A 2 kg gear motor, 231 mm long, is bolted up by its front face only. Give its rear half a rest, so that knocks during driving do not bend the front mount. The same piece is one of the electronics tray's two supports.

Measure from the motor's axis: x right, z up.
- The motor's body is 50 mm across where it is to be held, and must slide in lengthwise.
- The floor is 37 mm below the axis. Two M5 screws come up through it at x −21 and 21, both 119 mm behind the motor's front face.
- The tray lies 30 mm above the axis, with M3 screws directly above the floor screws.
- Turning gears have their faces at x −33. The housing's wall is at x 28.

It is dry inside, with some grease. We build three a year.

A plain upright plate does all of this: 10 mm of 6061, milled square, with one bore. Ten millimetres gives the M5 and M3 screws enough metal on both sides of their threads in the edges.

The bore is 50.2 mm, so the motor slides through by hand and rests after 0.1 mm of sag. A tight bore would fight the front mount over which of them sets the axis.

The plate runs from x −31 to 27.5, which leaves 2 mm to the gears and 0.5 mm to the wall. That makes the web beside the bore only 2.4 mm thick on the wall side. It is enough, because the motor's weight goes down into the 12 mm under the bore. The screws stand 21 mm off the axis, where the bore curves away and leaves depth for their threads.

The part in build123d (millimetres):

```python
"""Motor cradle. The motor's axis lies at x = 10, z = 0, and its front face at y = 91; y runs toward the motor's rear end."""

from collections import namedtuple
from build123d import *

RIGHT = (1, 0, 0)
AHEAD = (0, 1, 0)
UP = (0, 0, 1)
DOWN = (0, 0, -1)
HIGH = (Align.CENTER, Align.CENTER, Align.MAX)
CUT = Mode.SUBTRACT


def at(point, way=UP, toward=None):
    """A place whose z points along way and whose x points along toward."""
    toward = toward or (AHEAD if abs(Vector(way).normalized().X) > 0.1 else RIGHT)
    return Location(Plane(origin=point, x_dir=toward, z_dir=way))


def row(way, *points):
    return [at(point, way) for point in points]


Screws = namedtuple("Screws", "head m length grip places sink", defaults=[0])
PITCH = {2: 0.4, 2.5: 0.45, 3: 0.5, 4: 0.7, 5: 0.8, 6: 1, 7: 1, 8: 1.25, 12: 1.5, 16: 1.5, 20: 1.5, 24: 1.5, 30: 1}
LEAD_IN = 0.5  # chamfer of seats, spigots and shaft ends
Bearing = namedtuple("Bearing", "bore outside width")
HALF = 50  # half the housing's width
FACE = 14
BODY_BOTTOM = -45
WALL = 12
FLOOR = -37
ROOM_HALF = HALF - WALL
TRAIN_X = -ROOM_HALF + 1  # the gear row lies along the left wall
BEVEL_BACK = 33
MOTOR_X = TRAIN_X + FACE + BEVEL_BACK
Motor = namedtuple("Motor", "d gearbox can can_d tail boss circle m shaft collar seat key")
DRIVE_MOTOR = Motor(52, 78, 108, 50, 45, 32, 42, 5, 12, 4, 24.5, 4)
MOTOR_FACE, PLATE_T, CRADLE_Y, PLATE_X, PLATE_TOP = 91, 10, 205, (-21, ROOM_HALF - 0.5), 30
THRUST_WASHER = Bearing(20.2, 32, 1.5)
MOUNT_Y = BEVEL_BACK + THRUST_WASHER.width
SUPPORT_X, SUPPORT_Y = (-11, 31), (MOTOR_FACE - PLATE_T / 2, CRADLE_Y + PLATE_T / 2)
FLOOR_SCREWS = Screws("sunk", 5, 16, FLOOR - BODY_BOTTOM, row(DOWN, *[(x, y, BODY_BOTTOM) for y in (MOUNT_Y + PLATE_T / 2, *SUPPORT_Y) for x in SUPPORT_X]))
TRAY_T = 4
TRAY_TOP = PLATE_TOP + TRAY_T
TRAY_SCREWS = Screws("sunk", 3, 8, TRAY_T, row(UP, *[(x, y, TRAY_TOP) for y in SUPPORT_Y for x in SUPPORT_X]))


def across_y(y):
    """Sketch coordinates are x and z; the normal points to -y, toward the motor's front."""
    return Plane.XZ.offset(-y)


def outline(plane, *corners, finish=fillet):
    """A polygon; a third number rounds that corner."""
    points = [corner[:2] for corner in corners]
    clockwise = sum(a[0] * b[1] - b[0] * a[1] for a, b in zip(points, points[1:] + points[:1])) < 0
    with BuildSketch(plane) as sketch:
        Polygon(*(points[::-1] if clockwise else points), align=None)
        for corner in corners:
            if len(corner) == 3 and corner[2]:
                finish(sketch.vertices().sort_by_distance((*corner[:2], 0))[0], corner[2])
    return sketch.sketch


def panel(plane, u, v, radius=0):
    return outline(plane, (u[0], v[0], radius), (u[1], v[0], radius), (u[1], v[1], radius), (u[0], v[1], radius))


def drilled(places, d, depth):
    with Locations(*places):
        Cylinder(d / 2, depth, align=HIGH, mode=CUT)


def seat(places, d, depth, lead=LEAD_IN):
    """A bore that fits, with its lead-in."""
    drilled(places, d, depth)
    with Locations(*places):
        Cone(d / 2, d / 2 + lead, lead, align=HIGH, mode=CUT)


def tapped(places, m, depth, blind=True):
    """A thread at its major diameter; a blind one has the tap drill's run-on under it."""
    drilled(places, m, depth)
    if blind:
        drilled(places, m - PITCH[m], depth + 1.6 * PITCH[m])


def mouths(screws, frame=Location()):
    return [frame * place * Pos(0, 0, -screws.grip) for place in screws.places]


def tap_for(screws, frame=Location(), through=0):
    tapped(mouths(screws, frame), screws.m, through or screws.length - screws.grip + 1.6 * PITCH[screws.m], blind=not through)


def fixings(screws, y):
    """Those of the screws that stand between two places along the robot."""
    return screws._replace(places=[place for place in screws.places if y[0] < place.position.Y < y[1]])


with BuildPart() as cradle:
    extrude(panel(across_y(CRADLE_Y), PLATE_X, (FLOOR, PLATE_TOP), 1), amount=-PLATE_T)
    seat([at((MOTOR_X, CRADLE_Y + PLATE_T, 0), AHEAD)], DRIVE_MOTOR.can_d + 0.2, PLATE_T)
    for screws in (FLOOR_SCREWS, TRAY_SCREWS):
        tap_for(fixings(screws, (CRADLE_Y, CRADLE_Y + PLATE_T)))

result = cradle.part
```
